A small trailing wheel supports the nose of a 2.65 kg floor robot.

- It turns on a fixed steel pin, 3 mm across, 10 mm above the floor.
- The fork's cheeks stand 14.4 mm apart at its roof and 14.7 mm at the pin. The roof is 12 mm above the pin.
- A round rim hangs from the roof, its inside 16.5 mm from the swivel axis, and ends 4.5 mm above the pin.
- The fork swivels freely, with the pin 7 mm behind the swivel axis.
- Load up to 7 N; 0.3 m/s, about 290 rpm.
- Hard floors and carpet, with dust, hair and damp. Nobody will grease it.
- 60,000 a year.

With no grease and a steel pin, acetal is the natural choice: it runs dry and takes up little water. The wheel is about 20 mm across, as the pin's height asks, and 14 mm wide, which leaves 0.3 mm at each cheek.

Its tread is a barrel. On a hard floor it touches near the middle only, so the fork can swivel without scrubbing a wide edge sideways. The barrel also passes the fork's rim with 0.5 mm to spare, where a plain cylinder would strike it.

A solid wheel would sink as it cooled. Both sides are therefore hollowed, down to a web 2.4 mm thick between hub and rim. The two mould halves meet at the middle of the tread and are alike.

The bore is 3.1 mm at the middle and opens slightly toward both ends, following the core pins' draft. Chamfers of 0.4 mm lead the pin in.

The part in build123d (millimetres):

```python
"""Caster wheel, drawn lying on its side: the pin's axis is z, and the middle of the tread is at z = 0."""

from functools import cache
from build123d import *

LEAD = 0.4  # chamfer that leads the pin into the bore
CASTER_D = 20
CASTER_W = 14


def outline(*points):
    """A closed outline through points; (x, y, r) rounds that corner."""
    with BuildSketch() as sketch:
        with BuildLine():
            Polyline(*[p[:2] for p in points], close=True)
        make_face()
        for x, y, r in (p for p in points if len(p) == 3):
            fillet(sketch.vertices().sort_by_distance((x, y, 0))[0], r)
    return sketch.sketch


def turned(*points, at=(0, 0), seam=0):
    """A solid of revolution about a vertical axis, from an outline of (radius, z)."""
    section = outline(*points).face().moved(Plane.XZ.location)
    return Solid.revolve(section, 360, Axis.Z).moved(Location((*at, 0), (0, 0, seam)))


@cache
def make_caster_wheel():
    r, w = CASTER_D / 2, CASTER_W / 2
    half = [(1.55, 0), (1.63, w - LEAD), (1.63 + LEAD, w), (3.2, w), (3.3, 1.2), (r - 3.2, 1.2), (r - 3.1, w - 0.3), (r - 1.3, w - 0.3)]
    with BuildPart() as wheel:
        add(turned(*half, (r + 0.12, 0, 7), *[(x, -z) for x, z in half[:0:-1]]))
    return wheel.part


result = make_caster_wheel()
```
